Two of these caps, one at each side, carry a wrist's pivot shaft in its casting and clamp the bearings. All depths run inward from the face that lies on a 0.5 mm shim on the casting. The casting has a 32 mm bore, a 76 mm flat seat and six M5 threads on a 56 mm circle. A bearing's inner ring, 25 mm bore and 33.6 mm outside, waits at 29 mm, and a 32 mm shaft seal runs from 21 to 28 mm. The 25 mm shaft ends at 2.5 mm and takes an M8 screw, which pulls with about 16 kN. The bearing puts about 5.5 kN across the shaft, and up to 520 N acts along it. That makes 120 caps a year, for a dusty hall.

One turned piece does three jobs: flange, shaft seat and clamping nose. C45 gives the seal a steel surface to run on and takes the clamp force. The nose is 31.97 mm outside and 25 mm inside, and 29 mm long so that it ends on the inner ring. After its chamfers it touches with about 190 mm², so 16 kN gives some 83 MPa.

Nose, shoulder and shaft seat are turned in one chucking, which keeps them concentric.

The seat's floor lies 2 mm deep, 0.5 mm clear of the shaft's end, so the screw clamps the ring and not the shaft. A 28 mm recess, 2 mm deep, seats the screw's head and leaves a 5 mm web; at the seat's edge that web shears at 16,000 / (π × 25 × 5) = 41 MPa. The flange is 68 mm across and 5 mm thick, with six 5.5 mm holes.

CAD program (FreeCAD, mm):

```python
"""Pivot cap. Origin on the face that bears on its shim. The seal runs on its nose, which clamps the inner ring."""

from math import cos, radians, sin
import FreeCAD as App
import Part
from FreeCAD import Vector

CLEAR = {3: 3.4, 4: 4.5, 5: 5.5, 6: 6.6, 8: 9, 10: 10.5}
LEAD = 0.5  # lead-in chamfer


def ring(d, count, start=0):
    """Points evenly spaced on a bolt circle."""
    turns = [radians(start + 360 * k / count) for k in range(count)]
    return [(d / 2 * cos(t), d / 2 * sin(t)) for t in turns]


FIT = 0.03  # comes off each pilot
CAP_SEAT_Y = 69.5
CAP_D = 68
CAP_T = 5
CAP_NOSE = 32
CAP_RECESS = 28
CAP_RECESS_T = 2
CAP_BOLTS = ring(56, 6, 90)
SHAFT_D = 25
SHAFT_L = 135
HUB_W = 98
HUB_SEAT = 23
BIG_BEARING = (SHAFT_D, 52, 15)
SLEEVE_L = HUB_W - 2 * HUB_SEAT
SHIM_T = 0.5  # picked from 0.3 to 0.8 to fill the gap under each clamped cap, so that the cheeks aren't bent
CAP_REACH = CAP_SEAT_Y + SHIM_T - SLEEVE_L / 2 - BIG_BEARING[2]


def above(points, z):
    return [Vector(x, y, z) for x, y in points]


def drill(shape, places, d, depth):
    """Holes into the faces that the places stand on."""
    return shape.cut([Part.makeCylinder(d / 2, depth, p, Vector(0, 0, -1)) for p in places])


def chamfered(corners):
    """A turned profile (r, z); a third number is the chamfer at that corner."""
    points = []
    for k, (r, z, *size) in enumerate(corners):
        corner = Vector(r, 0, z)
        if not size:
            points.append(corner)
            continue
        for other in (corners[k - 1], corners[(k + 1) % len(corners)]):
            way = Vector(other[0] - r, 0, other[1] - z).normalize() * size[0]
            points.append(corner + way)
    return points


def outline(corners):
    """A face from its corners."""
    return Part.Face(Part.makePolygon(corners + corners[:1]))


def spin(corners):
    """Revolves a profile (r, z) about z."""
    return outline(chamfered(corners)).revolve(Vector(0, 0, 0), Vector(0, 0, 1), 360)


CAP_FLOOR = (SHAFT_L + 1) / 2 - CAP_SEAT_Y - SHIM_T
CAP_OUTSIDE = [(CAP_D / 2, 0, LEAD), ((CAP_NOSE - FIT) / 2, 0), ((CAP_NOSE - FIT) / 2, -CAP_REACH, 0.8)]
CAP_INSIDE = [(SHAFT_D / 2, -CAP_REACH, LEAD), (SHAFT_D / 2, CAP_FLOOR), (CLEAR[8] / 2, CAP_FLOOR)]

cap = spin([(CLEAR[8] / 2, CAP_T), (CAP_D / 2, CAP_T, 1), *CAP_OUTSIDE, *CAP_INSIDE])
cap = drill(cap, above([(0, 0)], CAP_T), CAP_RECESS, CAP_RECESS_T)
cap = drill(cap, above(CAP_BOLTS, CAP_T), CLEAR[5], CAP_T)

result = cap
Part.show(result)
```
